You are designing the floor of a small vertical slide that carries a filling head. Datum: midway between its two guide rods; forward is towards the head; seen from above with the front at the bottom, plus is to the right.

- Rods: 19.05, at ±62 sideways. Their ball bushes, 31.75 across, reach 6.35 down into your part and must be located by it.
- Bush blocks on top: M6 threads 25 before and behind each rod.
- Two upright webs on top, 15.88 thick: M6 threads midway in their thickness, at ±26, 34.9 and 184.2 forward.
- An air cylinder, 54 square, passes through at the datum, with switches and leads on its sides.
- A guard hangs below on two M6 screws, 159.4 forward, at -14 and +48.
- Sensor leads pass down between the two webs.

Side walls stand 170 apart and a wall 47 behind. At the bottom of the stroke, the frame's bottom plate lies 11.3 under your part's top face; it reaches 47 forward. The head pulls forward with 45 N m. Damp; 40 a year.

Alignment decides this part. The bushes sit in bored sockets, 31.75 across and 6.35 deep, so the rod spacing comes from the machine tool and not from screw clearance. A 22 hole goes on through for each rod and leaves a ledge under the bush.

That calls for milling. I use 6061 plate, 9.53 thick, because the slide is lifted at every drum; anodising deals with the damp.

The plate is 166 wide and reaches 43 back, leaving 2 at the sides and 4 behind. Forward it runs 192 to cover the front web, and it narrows from 166 to 108 over the last 48, where only that web and the guard's screws need support.

The cylinder's opening is 70 × 54.5: close front and back, with 8 at each side for switches. Eight countersunk M6 screws tie blocks and webs into a box against the 45 N m; with their heads sunk, 1.8 is left over the frame's bottom plate. Two M6 threads take the guard, and a 25 hole the leads.

CAD program (OpenSCAD, mm):

```openscad
// Lower slide plate, built upside down: z = 0 is its top face, forward is -y, and x runs against the brief's plus.

$fn = 96;

T10 = 9.53;
T13 = 12.7;
T16 = 15.88;
M6 = 6;
M6_CLEAR = 6.6;  // ISO 273
SUNK_HEAD = 2.24;  // ISO 10642 head, in diameters
PASS_D = 25;
TUBE = 50.8;
BLOCK_H = 42;
SEAT_DEEP = 0.5;
SEAT = TUBE / 2 - SEAT_DEEP;
FRONT_Y = -SEAT - BLOCK_H;  // back of the wall behind the slide
FACE_Y = FRONT_Y - T13;
FRAME_D = 94;
LIFT_Y = FACE_Y - FRAME_D / 2;
SHAFT_X = 62;
SHAFT_D = 19.05;
BUSH_D = 31.75;
BUSH_SOCKET = 6.35;
SLIDE_W = 166;
SLIDE_TAPER = 48;
SLIDE_NOSE = 108;
BUSH_SCREW_Y = 25;
CYL = 54;
NOTCH_W = 70;
NOTCH_R = 7;
WEB_SCREW_X = 26;
FLOAT_H = 30;
HEAD_Y = -390;
HEAD = 82.55;
NOSE_Y = HEAD_Y + HEAD / 2 + FLOAT_H;
GUARD_POST_XS = [-14, 48];
GUARD_POST_Y = 104;
eps = 0.01;

nose = NOSE_Y - LIFT_Y;
back = FRAME_D / 2 - 4;

SLIDE_SCREWS = [
    for (side = [-1, 1]) each [
        [side * SHAFT_X, -BUSH_SCREW_Y],
        [side * SHAFT_X, BUSH_SCREW_Y],
        [side * WEB_SCREW_X, -(CYL + T16) / 2],
        [side * WEB_SCREW_X, nose + T16 / 2]
    ]
];

module outline() {
    difference() {
        polygon([
            [SLIDE_W / 2, back],
            [-SLIDE_W / 2, back],
            [-SLIDE_W / 2, nose + SLIDE_TAPER],
            [-SLIDE_NOSE / 2, nose],
            [SLIDE_NOSE / 2, nose],
            [SLIDE_W / 2, nose + SLIDE_TAPER]
        ]);
        offset(r = NOTCH_R)
            square([NOTCH_W - 2 * NOTCH_R, CYL + 0.5 - 2 * NOTCH_R], center = true);
    }
}

module through_hole(d) {
    translate([0, 0, -eps])
        cylinder(d = d, h = T10 + 2 * eps);
}

module sunk_hole() {
    r = M6_CLEAR / 2;
    sink = (SUNK_HEAD * M6 - M6_CLEAR) / 2;
    rotate_extrude()
        polygon([
            [0, -eps],
            [r, -eps],
            [r, T10 - sink],
            [r + sink + eps, T10 + eps],
            [0, T10 + eps]
        ]);
}

module slide_plate() {
    difference() {
        linear_extrude(height = T10)
            outline();

        for (x = [-SHAFT_X, SHAFT_X])
            translate([x, 0, 0]) {
                through_hole(SHAFT_D + 2.95);
                translate([0, 0, -eps])
                    cylinder(d = BUSH_D, h = BUSH_SOCKET + eps);
            }

        translate([0, -88, 0])
            through_hole(PASS_D);  // sensor leads

        for (p = SLIDE_SCREWS)
            translate(p)
                sunk_hole();
    }
}

difference() {
    slide_plate();
    for (x = GUARD_POST_XS)
        translate([-x, HEAD_Y + GUARD_POST_Y - LIFT_Y, 0])
            through_hole(M6);
}
```
